Three angular-contact bearings, 62 mm across, carry the ball screw of a servo press inside a steel sleeve 90 mm across, and this part closes the sleeve from below and clamps their outer rings, which end 2 mm inside it. The 32 mm screw passes through and turns with the inner rings, the sleeve has six M6 threads on a 76 mm circle, and the housing around leaves 108 mm. If a tool sticks, the screw pulls the bearings down with up to 20 kN, and if the ram overruns upward, its nut strikes a polyurethane ring, 36 x 50 mm and 27 mm long, which this part has to carry on its underside with 24 mm showing; 150 are needed a year.

The cap must press on the outer rings and on nothing else. Its spigot is 2.5 mm high while the rings lie 2 mm deep, so the flange stays 0.5 mm off the sleeve and the screws' whole force reaches the bearings. Inside the spigot a recess 52 mm across keeps the cap 3 mm away from the turning inner rings. The screw has 0.5 mm all round in a 33 mm bore.

On the underside a seat 3 mm deep centres the buffer. The web above it is 8 mm thick: 20,000 / (π x 50 x 8) = 16 MPa in shear.

A stuck tool loads each M6 with 20 / 6 = 3.3 kN. The heads are sunk 6.5 mm and keep 5 mm of flange beneath them, which gives 3,300 / (π x 10 x 5) = 21 MPa.

All of this is round, so it is turned from C45, with spigot and flange in one chucking.

The model, in CadQuery:

```python
"""Bearing cap."""

import cadquery as cq

CLEAR = {3: 3.4, 4: 4.5, 5: 5.5, 6: 6.6, 8: 9, 10: 11, 12: 13.5, 16: 18}
buffer_seat = 3
screw_d = 32
cap_t = 12
cap_spigot = 2
cap_gap = 0.5  # under the sleeve, so that the cap's spigot clamps the outer rings
sleeve_d = 90
sleeve_circle = 76
sleeve_throat = 52
thrust_bearing = (25, 62, 17)
cap_sink = (11, 6.5)


def turned(points):
    """Revolves a (diameter, z) outline about z."""
    outline = cq.Workplane("XZ").polyline([(d / 2, z) for d, z in points]).close()
    return outline.revolve(360, (0, 0, 0), (0, 1, 0))


fit, flange = thrust_bearing[1] - 0.1, cap_t - cap_gap
part = turned([(50, 0), (sleeve_d - 1, 0), (sleeve_d, 0.5), (sleeve_d, flange), (fit, flange), (fit, cap_t + cap_spigot), (sleeve_throat, cap_t + cap_spigot),
               (sleeve_throat, cap_t - 1), (screw_d + 1, cap_t - 1), (screw_d + 1, buffer_seat), (50, buffer_seat)])
part = (
    part.faces("<Z")
    .workplane(origin=(0, 0, 0))
    .polarArray(sleeve_circle / 2, 0, 360, 6)
    .cboreHole(CLEAR[6], *cap_sink)
)

result = part
```
